- Job: the hand grip on the aiming rod of a beginner's telescope. The user swings it to aim and twists it to lock.
- Rod: steel, 6 mm in diameter. Its last 14 mm are available, knurled over 12 mm.
- Twist: 1 N m normally, 2 N m at worst, without slipping on the rod.
- Side load: 30 N at mid-length, when the telescope is carried by it.
- Hands: from a child's to an adult's, often cold, and working by feel.
- Surroundings: outdoors at night, -10 to 40 °C, with dew.
- It should look finished on the side that faces the user, at little cost. 100,000 are needed a year.

Twisting is the harder task for a hand, so the grip is flat rather than round: 85 mm long, 9.6 mm thick and up to 18 mm wide, narrowing to both ends. The fingers push on its wide edges instead of relying on friction.

It is moulded in ABS and pressed on the rod. The socket is 14 mm deep and 0.06 mm under the rod's size. At 2 N m the plastic round the knurl sees 2,000 / (2π × 3² × 12) = 3 MPa in shear, which is low for ABS. About 1.8 mm of wall remains over the rod on the flat sides.

A solid grip would sink and cool slowly. One face is therefore hollowed 5.8 mm deep, and the other has a shallow 1.2 mm dish, which leaves a 2.6 mm floor between them. The mould parts at half thickness, with a pin slide for the socket, and 1.2 mm rounds soften the long edges. The edges at the two ends are left sharp, where a cold hand working by feel will meet them. They must be rounded too, by 0.5 mm, which still leaves 1.3 mm of flat wall at the socket's mouth.

CAD program (OpenSCAD, mm):

```openscad
// Grip.

$fn = 96;

KNURL_PRESS = 0.06;
DRUM_R = 15;
HANDLE_SHOE_L = 6.5;
ROD_D = 6;
ROD_L = 105.5;
GRIP_AT = 113;
GRIP_L = 85;
GRIP_T = 9.6;
ROD_AT = DRUM_R + HANDLE_SHOE_L;

GRIP_TAPER = 3;
GRIP_FILLET = 1.2;

socket = ROD_AT + ROD_L - GRIP_AT;

eps = 0.01;
slice_t = 0.001;
arc_steps = 48;
fillet_steps = 12;

// A face between two arcs, with its width at the start, the middle and the end.
// The arcs move in by side_inset, the straight ends by end_inset.
module lens_shape(start, end, widths, side_inset = 0, end_inset = 0) {
    a = widths[0] / 2;
    b = widths[1] / 2;
    c = widths[2] / 2;
    middle = (start + end) / 2;
    h = (end - start) / 2;

    // centre and radius of the arc on the +x side
    cx = -(a * a + c * c - 2 * b * b + 2 * h * h) / (2 * (2 * b - a - c));
    cy = middle + (c - a) * (c + a - 2 * cx) / (4 * h);
    r = norm([b - cx, middle - cy]) - side_inset;

    low = start + end_inset;
    high = end - end_inset;
    arc = [
        for (i = [0 : arc_steps])
            let (y = low + (high - low) * i / arc_steps)
            [cx + sqrt(r * r - (y - cy) * (y - cy)), y]
    ];

    polygon(concat(
        arc,
        [for (i = [arc_steps : -1 : 0]) [-arc[i][0], arc[i][1]]]
    ));
}

// A thin lens with its top at height z.
module lens_slice(z, start, end, widths, side_inset, end_inset) {
    translate([0, 0, z - slice_t])
        linear_extrude(slice_t)
            lens_shape(start, end, widths, side_inset, end_inset);
}

// A pocket cutter that narrows from its mouth at z = 0 up to its floor.
module pocket(start, end, widths, depth, taper) {
    hull()
        for (z = [-eps, depth])
            lens_slice(z, start, end, widths, z * tan(taper), z * tan(taper));
}

// Half of the grip, with its long edges rounded.
module half_slices() {
    widths = [10.6, 18, 12.4];
    fillet_z = GRIP_T / 2 - GRIP_FILLET;
    fillet_inset = fillet_z * tan(GRIP_TAPER) + GRIP_FILLET / cos(GRIP_TAPER);

    lens_slice(0, 0, GRIP_L, widths, 0, 0);
    for (i = [0 : fillet_steps]) {
        angle = GRIP_TAPER + (90 - GRIP_TAPER) * i / fillet_steps;
        z = fillet_z + GRIP_FILLET * sin(angle);
        lens_slice(z, 0, GRIP_L, widths,
                   fillet_inset - GRIP_FILLET * cos(angle),
                   z * tan(GRIP_TAPER));
    }
}

module grip() {
    hull() {
        half_slices();
        mirror([0, 0, 1]) half_slices();
    }
}

module front_pocket() {
    translate([0, 0, GRIP_T / 2])
        mirror([0, 0, 1])
            pocket(socket + 2, 68, [5, 11, 6], 1.2, 25);
}

module back_pocket() {
    translate([0, 0, -GRIP_T / 2])
        pocket(socket + 2.5, GRIP_L - 3, [8.6, 12.4, 7.4], GRIP_T - 3.8, 2);
}

module rod_hole() {
    translate([0, 0, -eps])
        cylinder(h = socket + eps, d = ROD_D - KNURL_PRESS);
}

difference() {
    rotate([90, 0, 0])
        difference() {
            grip();
            front_pocket();
            back_pocket();
        }
    rod_hole();
}
```
